Two of these, 400,000 a year, hold up the 680 mm air flap of a wall air conditioner between its ends. Taking the flap's axis as datum, the part hangs from two downward-facing screw bosses for 2.9 mm screws, 30.5 above it, one 26.5 in front and one 6 behind, both 8.3 mm to the right of the middle of the flap's eye; the eye has a 5.2 mm bore, is about 2 mm thick and slides on from the left. The flap, a curved shell of about 0.15 kg, turns 90°, and at both ends of its travel the part must stop it against a small geared stepper, in cold damp air.

The flap turns on this part for years without grease, so it is acetal, which slides well on other plastics and hardly swells in damp. A 5 mm pin stands out 3.2 mm to the left and fits the eye with 0.2 mm of play.

The pin sits on an upright plate only 2.5 mm thick, edge-on to the air. The plate's two lower edges follow the flap's inner face, one in its shut and one in its open position. They meet it 18 mm and more from the pin, so the stepper's push is spread along an edge and the force stays low.

On top, a foot 2.5 thick and 12 wide has two 3.2 mm holes for the screws. The mould opens along the pin; the screw holes need a slide.

The model, in OpenSCAD:

```openscad
/*
Flap support.

x points right, y to the rear and z up. The origin is not on the flap's axis,
which lies at y = -163, z = 37: y = 0 is the wall, z = 0 the air conditioner's
underside at the wall, and x = 0 the web's left face. PROFILE is the air
conditioner's outer section, of which the shut flap forms a part.
*/

$fn = 96;

WALL = 2.5;
DRAFT = 0.6;
LEAN = tan(DRAFT);
TOP = 280;
FRONT = -208;
CREASE = [-205, 66.5];
BELLY = [[0, 0], [-143, 8.4], [-179, 31], CREASE];
BELLY_RADII = [70, 110];
PROFILE = [
    BELLY[0],
    each rounded(BELLY[0], BELLY[1], BELLY[2], BELLY_RADII[0]),
    each rounded(BELLY[1], BELLY[2], BELLY[3], BELLY_RADII[1]),
    CREASE,
    [FRONT, 81],
    [FRONT, 237],
    [-164, TOP - 164 * LEAN],
    [0, TOP]
];
FLAP_T = 2.2;
PIVOT = [-163, 37];
FLAP_PIN = 5;
FLAP_OPEN = 90;
HANGER_X = 7;
HANGER_YS = [-189.5, -157];
HANGER_TOP = 67.5;

y = PIVOT[0];
z = PIVOT[1];

// Arc of radius r in place of corner b, on a clockwise path from a to c
function rounded(a, b, c, r, steps = 24) =
    let (
        start = atan2(b[1] - a[1], b[0] - a[0]) + 90,
        end = atan2(c[1] - b[1], c[0] - b[0]) + 90,
        middle = (start + end) / 2,
        centre = b - r / cos((start - end) / 2) * [cos(middle), sin(middle)]
    )
    [
        for (i = [0 : steps])
            let (angle = start + (end - start) * i / steps)
            centre + r * [cos(angle), sin(angle)]
    ];

// Stands a y-z section up and extrudes it to the right
module extrude_x(length, scale = 1) {
    rotate([90, 0, 90])
        linear_extrude(height = length, scale = scale)
            children();
}

// Room inside the flap's skin
module inside() {
    offset(delta = -FLAP_T)
        polygon(PROFILE);
}

// Web, cut to the skin's inner face with the flap shut and open, where it stops the flap
module support() {
    extrude_x(WALL)
        intersection() {
            polygon([
                [y - 3, z - 3.4],
                [y - 30, z + 12],
                [y - 31, HANGER_TOP],
                [y + 11, HANGER_TOP],
                [y + 27, z + 12],
                [y + 3.4, z - 3]
            ]);
            inside();
            translate(PIVOT)
                rotate(FLAP_OPEN)
                    translate(-PIVOT)
                        inside();
        }
}

// Pivot pin
module pin() {
    translate([-3.2, y, z])
        rotate([0, 90, 0])
            cylinder(h = 3.2 + WALL, d = FLAP_PIN);
}

// Hanger flange, narrowing by the draft away from the web
module hanger() {
    length = HANGER_X + 5;
    size = [HANGER_YS[1] - HANGER_YS[0] + 9, WALL + 0.1];
    narrowing = 2 * length * LEAN;

    translate([0, (HANGER_YS[0] + HANGER_YS[1]) / 2, HANGER_TOP + (0.1 - WALL) / 2])
        extrude_x(length, scale = [1 - narrowing / size[0], 1 - narrowing / size[1]])
            square(size, center = true);
}

// Screw holes
module screws() {
    for (screw_y = HANGER_YS)
        translate([HANGER_X, screw_y, HANGER_TOP + 1 - 5])
            cylinder(h = 5, d = 3.2);
}

difference() {
    union() {
        support();
        pin();
        hanger();
    }
    screws();
}
```
